Soft grip for a robot fingertip, which must also turn a push into movement of a magnet. It is held on a stiff blade, 26 mm wide with a half-round end 26.5 mm from the start of a dovetail rail. The rail is 18 mm long, 5 mm high, 6.5 mm wide at the blade and 9 mm at its top, with barbs 10.2 mm across that begin 12 mm along. A magnet, 3 mm across and 2 mm long, must sit 17 mm along with its near face 6.2 mm above the blade, over a sensor in the rail. Pushes of 0.3 to 0.7 N on face, rim or end should move it; above about 2 N the blade should take over. At full curl the link before passes close to the pad's outer heel edge. Each hand has six, front and back alike, and 30 are made a year.

The pad has to hold firmly at one end and move at the other. Moulded silicone of 60 Shore A does both in one piece.

The foot, 12 mm long, has a dovetail slot 0.6 mm narrower than the rail. The barbs catch the rear wall of a chamber behind it, so the pad needs no glue and can be replaced. Beyond the foot the underside lifts off the blade by 0.3 mm, opening to 1.2 mm at the end. That free tip is the spring, and closing the gap is its overload stop. The chamber clears the rail's top by 0.6 mm and its end by 1 mm. The force at which the tip lands must be tested.

The magnet snaps past a 2 mm lip into a 2.7 mm pocket, under 2.8 mm of silicone. The pad is 11 mm thick, with rims rounded 3.5 mm for contact at any angle. A 2 mm bevel on the heel clears the link before it.

CAD program (build123d, mm):

```python
"""Pad. Origin on the fingertip's joint axis, 17.5 mm before the start of the rail and midway through the 5 mm blade; X toward the tip, Y from the blade to the pad's face."""

from build123d import *

NECK_W = 15
LEAD_IN = 0.4
TIP_BRIDGE = 17.5
BLADE_T = 5
PAD_T, PAD_W, PAD_L, PAD_R = 11, 26, 28, 3.5
PAD_HEEL = 2
RAIL_L, RAIL_W = 18, 9
RAIL_ROOT = 6.5
RAIL_SQUEEZE = 0.6
RAIL_GRIP_L = 12
RAIL_BARB = 0.6
RAIL_H = (NECK_W - BLADE_T) / 2
RAIL_END, GRIP_END = TIP_BRIDGE + RAIL_L, TIP_BRIDGE + RAIL_GRIP_L
PAD_RELIEF, PAD_CLEAR, TIP_ROOM = (0.3, 1.2), 0.6, 1  # the relief at the foot and at the tip
MAGNET_D, MAGNET_L, MAGNET_X, MAGNET_GRIP, MAGNET_LIP = 3, 2, 34.5, 0.3, (2, 0.6)
ROOF_Y = NECK_W / 2 + PAD_CLEAR
MAGNET_Y = ROOF_Y + MAGNET_LIP[1]
LOW = (Align.CENTER, Align.CENTER, Align.MIN)
HIGH = (Align.CENTER, Align.CENTER, Align.MAX)
MAGNET = Pos(MAGNET_X, MAGNET_Y, 0) * Rot(X=-90)


def block(x, y, z):
    """A box between the given limits."""
    return Solid.make_box(x[1] - x[0], y[1] - y[0], z[1] - z[0], Plane((x[0], y[0], z[0])))


def dovetail(squeeze=0.0):
    """Section of the rail that a pad is pushed onto, seen along the fingertip."""
    root, top, foot = (RAIL_ROOT - squeeze) / 2, (RAIL_W - squeeze) / 2, BLADE_T / 2
    with BuildSketch(Plane.YZ.offset(TIP_BRIDGE)) as section:
        Polygon((foot, -root), (foot + RAIL_H - 1, -top), (foot + RAIL_H, -top), (foot + RAIL_H, top), (foot + RAIL_H - 1, top), (foot, root), align=None)
    return section.sketch


def pad_room():
    """The chamber round the rail's end, whose rear wall the barbs catch, and the magnet's pocket behind a lip."""
    side = RAIL_W / 2 + RAIL_BARB + PAD_CLEAR
    with BuildPart() as part:
        add(block((GRIP_END, RAIL_END + TIP_ROOM), (BLADE_T / 2, ROOF_Y), (-side, side)))
        with Locations(MAGNET):
            Cylinder((MAGNET_D - MAGNET_GRIP) / 2, MAGNET_L, align=LOW)
            Cylinder(MAGNET_LIP[0] / 2, MAGNET_LIP[1], align=HIGH)
    return part.part


def pad_relief():
    """The wedge between the blade and the pad's free tip."""
    (root, tip), back, end = PAD_RELIEF, BLADE_T / 2, TIP_BRIDGE + PAD_L + LEAD_IN
    with BuildPart() as part:
        with BuildSketch():
            Polygon((GRIP_END, back), (end, back), (end, back + tip), (GRIP_END + root, back + root), align=None)
        extrude(amount=PAD_W, both=True)
    return part.part


with BuildPart() as part:
    with BuildSketch(Plane.XZ.offset(-BLADE_T / 2)):
        with Locations((TIP_BRIDGE + PAD_L - PAD_W / 2, 0)):
            Circle(PAD_W / 2)
            Rectangle(PAD_W, PAD_W, align=(Align.MAX, Align.CENTER), mode=Mode.SUBTRACT)
            Rectangle(PAD_L - PAD_W / 2, PAD_W, align=(Align.MAX, Align.CENTER))
    extrude(amount=-PAD_T)
    fillet(part.faces().sort_by(Axis.Y)[-1].edges().sort_by(Axis.X)[1:], PAD_R)
    with BuildSketch():
        with Locations((TIP_BRIDGE, BLADE_T / 2 + PAD_T)):
            RegularPolygon(PAD_HEEL, 4)
    extrude(amount=PAD_W, both=True, mode=Mode.SUBTRACT)
    add(pad_relief(), mode=Mode.SUBTRACT)
    extrude(dovetail(RAIL_SQUEEZE), amount=RAIL_GRIP_L, mode=Mode.SUBTRACT)
    add(pad_room(), mode=Mode.SUBTRACT)

result = part.part
```
